Front half of a toy robot's left shoulder and upper arm (left as seen from the front), which a child poses by hand. Datum, mm: x outward from the arm's middle, y up from the shoulder axis, z forward from the joint with the back half.

- Shoulder hub along x: a 14 mm journal from x −22.5 to −11.8, then a 22 mm end with 16 flutes to x −4.6. The arm turns on it and must not come off.
- A plunger 6 wide (x) and 3.2 thick, at x −7.8, clicks into the flutes at y −10.5. Its head is 5 long, its stem 2.2 across at the end; a 4.4 mm spring below it, 6.5 long, pushes with 6 N.
- Lamp lens: a 49 x 29 oval at (12, −11.5), facing outward and 10° down, with a flange 1.1 wide.
- Elbow along x at y −67: 12.2 mm pegs with a 13 mm rubber ring at x 0. The forearm's cheeks stand at x ±12.
- The back half has screw tubes at (4, 17), (−9, −31) and (0, −51), for 2.6 x 8 mm tapping screws. Each tube, 8.2 mm across, stands 1 mm past the joint, with a 5.6 mm nest for this half's boss.
- 60,000 a year, glossy black.

Hub, elbow, plunger and lens all lie on the joint plane. Each half therefore needs only half-round seats, which a two-plate tool forms without slides, and closing the arm traps hub, plunger and lens. ABS gives the gloss; walls are 1.8 mm, at the elbow end 1.9 mm.

The journal runs in 14.3 mm half bores, one in the inner wall and one in a rib 7 mm further out. The hub's 22 mm end cannot pass them, so the arm stays on without a fastener. A walled pocket holds the spring. Above it a slot guides the plunger's head, and a 2.4 mm hole below guides its stem.

At the elbow the bore is 12.4 mm, so the 13 mm ring is squeezed by 0.3 mm all round and holds the forearm by friction. A 3 mm rib backs the bore where the ring runs. The elbow end is 23 mm wide, 0.5 mm clear of each cheek.

The lens window is 0.25 mm larger than the oval all round, and ribs behind hold the flange. Three bosses with 2.05 mm pilots take the screws.

The model, in CadQuery:

```python
"""Upper arm front left. Built with x outward, then mirrored: in the result outward is -x, with y up and z forward as before."""

import math
import cadquery as cq


def tan(angle):
    return math.tan(math.radians(angle))


def rect(x0, x1, y0, y1, radius=0):
    return x0, x1, y0, y1, radius


WALL = 1.8
DRAFT, SKIN_DRAFT, CORE_DRAFT, PIN_DRAFT = 1.0, 2.0, 0.7, 0.55
PILOT_D = 2.05
BOSS_D = 5.4
RUN = 0.2
ARM_X = 91
UPPER_ARM_L = 67
PAULDRON = [(-44.5, -22, 14.5, 16.5), (-38, -22.3, 15, 19.5), (-26, -22.3, 16.5, 23), (-12, -22.3, 19, 26), (0, -22.3, 22, 27), (12, -22.3, 24, 24.5), (19, -22.3, 24.3, 19.5), (24, -22.2, 24.2, 13), (26.5, -22.1, 24, 7.6), (27.4, -22, 23.8, 4.6)]
PAULDRON_FORM = dict(full=(1, 0.9), crown=0.4, count=18)
PAULDRON_BEAD, PAULDRON_LIP = rect(-17.5, 9, -28, -26.6, 0.3), rect(19.5, 21.6, 12, 30, 0.5)
TONGUE_R, TONGUE_HALF, ELBOW_BORE = 13, 11.5, 12.4
TONGUE = [(-UPPER_ARM_L + dy, -TONGUE_HALF, TONGUE_HALF, h) for dy, h in ((-12.2, 4), (-11, 6.6), (-9, 9.2), (-5, 11.9), (0, TONGUE_R), (28, TONGUE_R))]
SHOULDER_LENS = (12, -11.5)
LENS_TILT = 10
LENS_HALVES = (14.5, 24.5)
ARM_SCREWS = [(4, 17), (-9, -31), (0, -51)]
JOURNAL_D = 14
FLUTE_D = 22
HUB_STEPS = (56.2, 58.2, 67.3, 68.5, 79.2, 86.4)         # along the hub from the robot's middle plane, which lies ARM_X inward of the arm's middle: crank, groove, collar, groove, flutes, end
FLUTE_DEPTH = 0.45
DETENT_W = 6
DETENT_NOSE = 1.6
DETENT_HEAD = 5
DETENT_TAIL = 2.2
COIL_SPRING = dict(wire=0.5, outer=4.4, active_coils=4, free_length=8.7, fitted_length=6.5)      # 5.9 N as fitted


def outline(shape, inset, z):
    """A wire at height z: a circle (x, y, diameter), or a rectangle (x0, x1, y0, y1, radius)."""
    if len(shape) == 3:
        x, y, d = shape
        return cq.Wire.makeCircle(d / 2 - inset, cq.Vector(x, y, z), cq.Vector(0, 0, 1))
    x0, x1, y0, y1, radius = shape
    x0, x1, y0, y1 = x0 + inset, x1 - inset, y0 + inset, y1 - inset
    if not radius:
        return cq.Wire.makePolygon([cq.Vector(x, y, z) for x, y in ((x0, y0), (x1, y0), (x1, y1), (x0, y1))], close=True)
    r = max(radius - inset, 0.2)
    k = r * (1 - math.sqrt(0.5))
    return (
        cq.Workplane(origin=(0, 0, z))
        .moveTo(x0, y0 + r)
        .threePointArc((x0 + k, y0 + k), (x0 + r, y0))
        .lineTo(x1 - r, y0)
        .threePointArc((x1 - k, y0 + k), (x1, y0 + r))
        .lineTo(x1, y1 - r)
        .threePointArc((x1 - k, y1 - k), (x1 - r, y1))
        .lineTo(x0 + r, y1)
        .threePointArc((x0 + k, y1 - k), (x0, y1 - r))
        .close()
        .val()
    )


def pad(shape, z0, z1, draft=DRAFT, inset=0.0):
    """A drafted extrusion: true size at z0, narrowing toward z1 (widening if the draft is negative)."""
    wires = [outline(shape, inset, z0), outline(shape, inset + abs(z1 - z0) * tan(draft), z1)]
    return cq.Workplane(obj=cq.Solid.makeLoft(wires, True))


def rib(shape, tip, root, draft=CORE_DRAFT):
    """A rib or post that has its true size at the tip and thickens toward its root."""
    return pad(shape, tip, root, -draft)


def boss(x, y, tip, root, d=BOSS_D, bore=PILOT_D):
    """A screw or pin boss, cored down to its root."""
    return rib((x, y, d), tip, root).cut(pad((x, y, bore), tip, root, PIN_DRAFT))


def pocket(shape, tip, root, wall=1.2):
    """A walled pocket that takes a tab of that outline."""
    return pad(shape, tip, root, -CORE_DRAFT, -wall).cut(pad(shape, tip, root, CORE_DRAFT))


def curve(rows):
    """The sizes at any station, on curves that pass through the rows and never overshoot them."""
    stations = [r[0] for r in rows]
    rates = [[(v - u) / (b[0] - a[0]) for u, v in zip(a[1:], b[1:])] for a, b in zip(rows, rows[1:])]
    slopes = [rates[0], *([2 * p * q / (p + q) if p * q > 0 else 0 for p, q in zip(a, b)] for a, b in zip(rates, rates[1:])), rates[-1]]

    def sizes(s):
        s = min(max(s, stations[0]), stations[-1])
        k = sum(station <= s for station in stations[1:-1])
        h = stations[k + 1] - stations[k]
        t = (s - stations[k]) / h
        return [(1 + 2 * t) * (1 - t) ** 2 * a + t * (1 - t) ** 2 * h * p + t * t * (3 - 2 * t) * b + t * t * (t - 1) * h * q for a, b, p, q in zip(rows[k][1:], rows[k + 1][1:], slopes[k], slopes[k + 1])]
    return sizes


def hull(rows, inset=0.0, full=(0.9, 0.9), crown=0.5, count=15):
    """Half a shell above z = 0, lofted along y from rows (station, from, to, height), moved in by inset.
    full: 0.55 is an ellipse and 1 nearly square, on each side of the crown, the highest line."""
    sizes, first, last = curve(rows), rows[0][0] + inset, rows[-1][0] - inset
    ball = [(abs(inset) * math.sin(a), inset * math.cos(a)) for a in (math.radians(10 * k) for k in range(-8, 9))]
    near, far = (max, min) if inset > 0 else (min, max)
    fine = []
    for k in range(121):
        s = first + (last - first) * k / 120
        around = [(sizes(s + along_by), by) for along_by, by in ball]
        fine.append((s, near(r[0] + by for r, by in around), far(r[1] - by for r, by in around), far(r[2] - by for r, by in around)))
    run = [0]
    for a, b in zip(fine, fine[1:]):
        run.append(run[-1] + math.hypot(b[0] - a[0], max(abs(v - u) for u, v in zip(a[1:], b[1:]))))
    even, under, sections = curve([(r, *f) for r, f in zip(run, fine)]), 1 + inset / 4, []
    for k in range(count):
        s, low, high, height = even(run[-1] * k / (count - 1))
        tilt, top = tan(SKIN_DRAFT) * (1 - 2 * k / (count - 1)), low + (high - low) * crown

        def place(across, z):
            return cq.Vector(across, s + z * tilt, z)

        edges = [cq.Edge.makeLine(place(high, -under), place(low, -under))]
        for rim, share, way in ((low, full[0], 1), (high, full[1], -1)):
            rise = share * (height + under)
            lean = min(rise * tan(SKIN_DRAFT), 0.9 * (1 - share) * abs(top - rim) + 0.4)
            poles = [place(rim, -under), place(rim + way * lean, rise - under), place(top + (rim + way * lean - top) * share, height), place(top, height)]
            edges.append(cq.Edge.makeBezier(poles[::way]))
        sections.append(cq.Wire.assembleEdges(edges))
    return cq.Workplane(obj=cq.Solid.makeLoft(sections))


def half_round(x0, x1, y, d):
    """A bore along x on the parting."""
    return cq.Workplane("YZ", origin=(x0, y, 0)).circle(d / 2).extrude(x1 - x0)


def upper_arm_skin():
    skin = hull(PAULDRON, **PAULDRON_FORM)
    # Raised panels that follow the hull
    raised = hull(PAULDRON, -0.9, **PAULDRON_FORM)
    for shape in (PAULDRON_BEAD, PAULDRON_LIP):
        skin = skin.union(raised.intersect(pad(shape, -0.3, 70, DRAFT, -0.6)))
    under_parting = cq.Workplane(origin=(-300, -300, -20)).box(600, 700, 20, centered=False)
    return skin.union(hull(TONGUE, 0.01, full=(1, 1), count=12)).cut(under_parting)


def detent_places():
    """x of the plunger, y of its nose, y of its spring's seat."""
    nose = FLUTE_DEPTH - FLUTE_D / 2
    return (HUB_STEPS[4] + HUB_STEPS[5]) / 2 - ARM_X + 0.4, nose, nose - DETENT_HEAD - COIL_SPRING["fitted_length"]


def upper_arm_half(fastenings):
    rib_x, (x, nose, seat) = HUB_STEPS[4] - ARM_X - 0.2, detent_places()
    inside = [rib(rect(rib_x - 1.3, rib_x, -10.6, 24), 0, 30, PIN_DRAFT), rib(rect(-1.5, 1.5, -UPPER_ARM_L - 9.5, -UPPER_ARM_L + 9.5), 0, 20)]
    inside += [rib(rect(-24, rib_x - 0.5, y, y + 1.2), 0, 30, PIN_DRAFT) for y in (-10.2, 9)]
    inside += [pocket(rect(x - 3.8, x + 3.8, seat, nose - 3.3), 0, 30)]
    for shape, tip in ((rect(-1.5, -0.3, -4, 4), LENS_HALVES[0] - 3), (rect(1.65, 2.8, -17, 17), 5)):
        inside.append(rib(shape, tip, 30).rotate((0, 0, 0), (0, 0, 1), -LENS_TILT).translate((*SHOULDER_LENS, 0)))

    # The room inside the shell, less the ribs and bosses that stand in it
    features = cq.Workplane()
    for feature in inside + fastenings:
        features.add(feature)
    room = hull(PAULDRON, WALL, **PAULDRON_FORM).union(hull(TONGUE, WALL + 0.1, full=(1, 1), count=12)).cut(features)

    tilt = math.radians(LENS_TILT)
    lens_place = cq.Plane(origin=(*SHOULDER_LENS, 0), xDir=(0, 0, -1), normal=(math.cos(tilt), -math.sin(tilt), 0))
    window = cq.Workplane(lens_place).workplane(offset=1.35).ellipse(LENS_HALVES[0] + 0.25, LENS_HALVES[1] + 0.25).extrude(20)
    plunger_guide = cq.Workplane(origin=(x, nose - 2.7, -1)).box(DETENT_W + 0.4, 2.4, DETENT_NOSE + 1.1, centered=(True, True, False))
    tail_guide = cq.Workplane("XZ", origin=(x, seat - 2, 0)).circle((DETENT_TAIL + RUN) / 2).extrude(-2.5)
    return (
        upper_arm_skin()
        .cut(room)
        .cut(half_round(-25, rib_x + 1, 0, JOURNAL_D + 0.3))
        .cut(half_round(-15, 15, -UPPER_ARM_L, ELBOW_BORE))
        .cut(window)
        .cut(plunger_guide)
        .cut(tail_guide)
    )


piece = upper_arm_half([boss(x, y, 0, 30) for x, y in ARM_SCREWS])

result = piece.mirror("YZ")
```
